This is the one leg of an overhead gantry robot that also takes the robot's cables up from floor level. It stands on a 370 mm square steel base plate and carries a 430 × 220 mm head plate whose underside is 1,965 mm higher. On its outer face, centred 300 mm above the base plate, sits a cable connector with four M5 screws, 40 mm apart across and 130 mm apart in height. Behind it the cables pass a grommet made for a 54 mm hole, and an M6 earth screw sits 18 mm to one side and 40 mm below the centre.

In work the robot pushes sideways with 560 N, 2,150 mm above the base plate, and the leg may give way by 0.3 mm. A crash brings 5 kN at the same height. Indoors, 50 a year.

Stiffness decides the section, not strength. A square hollow section of 200 × 8 mm bends about 0.25 mm under 560 N at 2,150 mm; a 150 × 8 mm tube would bend almost 0.6 mm. In the crash the foot sees only about 30 MPa, far below the yield of S355.

A closed tube also gives the cables a protected way up, so no separate duct is needed. It is sawn to 1,965 mm with square ends, which is all that welding to the two plates asks for.

The connector's holes go through one wall only: a 54 mm hole for the grommet, four M5 threads and one M6 thread for the earth. The 8 mm wall holds these threads without inserts. All of them lie on the flat of the face, clear of the 20 mm corner radii. The column is painted after welding, with the five threads plugged and a round spot of 25 mm about the earth thread masked: the earth terminal must lie on bare metal, since paint under it could break the robot's protective earth.

CAD program (CadQuery, mm):

```python
"""Feed column."""

import cadquery as cq

SIDES = (-1, 1)


def corners(a, b=None):
    """The corners of a centred rectangle a by b."""
    return [(i * a / 2, j * (b or a) / 2) for i in SIDES for j in SIDES]


HEIGHT = 2060
COLUMN, COLUMN_WALL, COLUMN_R = 200, 8, 20
BASE_T = 20
BASE_Z = 40
HEAD_T = 15
SEAT_T = 20
COLUMN_Z = BASE_Z + BASE_T
HEAD_Z = HEIGHT - SEAT_T - HEAD_T
COLUMN_L = HEAD_Z - COLUMN_Z
INLET_Z = 300
INLET_HOLES = corners(40, 130)
WAY = 54
FRAME_EARTH = (-18, 40)  # under the base connector


def rounded_bar(size, radius, length):
    return cq.Workplane("XY").rect(size, size).extrude(length).edges("|Z").fillet(radius)


def make_column():
    bore = rounded_bar(COLUMN - 2 * COLUMN_WALL, COLUMN_R - COLUMN_WALL, COLUMN_L)
    return rounded_bar(COLUMN, COLUMN_R, COLUMN_L).cut(bore)


def make_feed_column():
    inlet = cq.Plane(origin=(0, COLUMN / 2, INLET_Z), xDir=(1, 0, 0), normal=(0, 1, 0))
    return (
        make_column()
        .copyWorkplane(cq.Workplane(inlet))
        .pushPoints([(0, 0)])
        .hole(WAY, 2 * COLUMN_WALL)
        .pushPoints(INLET_HOLES)
        .hole(5, 2 * COLUMN_WALL)
        .pushPoints([FRAME_EARTH])
        .hole(6, 2 * COLUMN_WALL)
    )


result = make_feed_column()
```
